At the rear of a robot joint's drive, one part must steady the turning cable tube, hold the encoder's read head and carry the drive board. With z along the axis from the joint's front seam, it stands on three legs that end at z 113.5, are bored to 64.5 mm inside and have M3 threads at radius 35 (0°, 110°, 250°). The tube's bearing is 23 mm outside and lies at z 110 to 114. The read head, a 1 mm ring board with a 26.1 mm bore, backs onto z 112 with three M2 screws at radius 29, at the legs' angles. The drive board lies at z 119 on four M3 screws at radius 40 (45°, 135°, 225°, 311°) and sheds heat through a soft pad 4 mm thick. Leads climb past at 180°, beyond 36 mm from the axis. Everything passes an 88.6 mm bore. 6,000 a year.

The loads are small; what counts is that bearing and read head sit true to the motor. At 6,000 a year I die cast the plate in A380 and turn only the faces that locate something: a 64.47 mm pilot that enters the legs, the 23 mm bore, and a hub 26 mm outside that centres the read head.

The plate is 2 mm thick at the rim and 3.5 mm inside the pilot, where the M2 threads go. The bearing's bore has no shoulder, because the tube sets the bearing's place along the axis. Four bosses lift the board 3.5 mm off the plate. That squeezes the 4 mm pad by 0.5 mm, so the plate takes the board's heat, and it gives the M3 threads 5.5 mm of length. A flat 33 mm from the axis lets the leads by. The boss at 311° instead of 315° makes the board fit one way only.

The model, in FreeCAD:

```python
"""Large encoder carrier."""

import math
import FreeCAD as App
import Part
from FreeCAD import Vector

PLAY = 0.03
LEAD_IN = 0.4
STOCK = 0.4  # on the machined faces of die castings
CLEAR = {2: 2.4, 2.5: 2.9, 3: 3.4, 4: 4.5, 5: 5.5, 6: 6.6, 8: 9, 10: 11}


class Large:
    """J1 to J3. z runs from the seam to the cap, +x toward the housing's branch."""

    d = 112
    # output flange and cable tube
    steady_d = 23  # 6703
    # motor and its case
    case_d, case_top, post_m = 88, 89.5, 3
    # brake, encoders and board
    brake_d, brake_l, board_circle = 63, 15, 80


CORNER_ANGLES, LEG_ANGLES = (45, 135, 225, 311), (0, 110, 250)  # uneven, so that case, carrier, read head and board fit one way only
TRACK_H = 5
READER_H = 7.5
LEG_H = 9
CARRIER_H = 11


def polar(r, angle):
    return r * math.cos(math.radians(angle)), r * math.sin(math.radians(angle))


def on_circle(d, angles):
    return [polar(d / 2, angle) for angle in angles]


def lean(height, angle):
    return height * math.tan(math.radians(angle))


def chamfered(corners):
    """The points of an outline whose corners (u, v, size) are chamfered."""
    points = []
    for k, (u, v, *size) in enumerate(corners):
        if not size:
            points.append((u, v))
        for other in (corners[k - 1], corners[(k + 1) % len(corners)]) if size else ():
            share = size[0] / math.dist((u, v), other[:2])
            points.append((u + (other[0] - u) * share, v + (other[1] - v) * share))
    return points


def section(corners):
    """Half section (radius, z) of a round piece."""
    points = [Vector(r, 0, z) for r, z in chamfered(corners)]
    return Part.Face(Part.makePolygon(points + points[:1]))


def over_brake(j, height=0):
    return j.case_top + j.brake_l + height


def steady_z(j):
    return over_brake(j, TRACK_H + 0.5)


def leg_points(j):
    return on_circle(j.brake_d + 7, LEG_ANGLES)


def carrier_pilot(j):
    return j.brake_d + 1.5


def reader_points(j):
    return on_circle(j.brake_d - 5, LEG_ANGLES)


def board_z(j):
    return over_brake(j, CARRIER_H + j.post_m + 0.5)


def board_points(j):
    return on_circle(j.board_circle, CORNER_ANGLES)


def encoder_carrier_section(j):
    bore, pilot = j.steady_d / 2, (carrier_pilot(j) - PLAY) / 2
    hub, reader, legs = steady_z(j) + 0.5, over_brake(j, READER_H), over_brake(j, LEG_H)
    back, rim = over_brake(j, CARRIER_H), j.case_d / 2 - 0.3
    return [(bore, back), (bore, hub, LEAD_IN), (bore + 1.5, hub, 0.3), (bore + 1.5, reader), (pilot, reader, 0.3), (pilot, legs),
            (rim - lean(STOCK, 3), legs), (rim - lean(back - legs + STOCK, 3), back)]


def encoder_carrier_body(j):
    """A plate with the steady bearing's hub, four bosses for the board, and a flat that the leads pass."""
    back = over_brake(j, CARRIER_H)
    plate = section(encoder_carrier_section(j)).revolve(Vector(0, 0, 0), Vector(0, 0, 1), 360)

    # drafted flat
    flat = -(carrier_pilot(j) / 2 + STOCK) - 0.6
    low, high = over_brake(j, LEG_H) - STOCK, back + 1
    outline = Part.makePolygon([
        Vector(-j.d / 2, -j.d / 2, low),
        Vector(flat, -j.d / 2, low),
        Vector(flat + lean(high - low, 3), -j.d / 2, high),
        Vector(-j.d / 2, -j.d / 2, high),
        Vector(-j.d / 2, -j.d / 2, low),
    ])
    plate = plate.cut(Part.Face(outline).extrude(Vector(0, j.d, 0)))

    # bosses, faced to the board's height
    height = board_z(j) - back
    r = j.post_m + 0.4
    r_top = r - 0.2 * height / (height + STOCK)
    bosses = [Part.makeCone(r, r_top, height, Vector(x, y, back)) for x, y in board_points(j)]
    return plate.multiFuse(bosses).removeSplitter()


def encoder_carrier_holes(j):
    """Its own screws, the board's and the read head's."""
    low, high = steady_z(j), board_z(j) + 1
    patterns = ((leg_points(j), CLEAR[j.post_m]), (board_points(j), j.post_m), (reader_points(j), 2))
    return [Part.makeCylinder(d / 2, high - low, Vector(x, y, low)) for points, d in patterns for x, y in points]


j = Large

part = encoder_carrier_body(j)
for hole in encoder_carrier_holes(j):
    part = part.cut(hole)

result = part
Part.show(result)
```
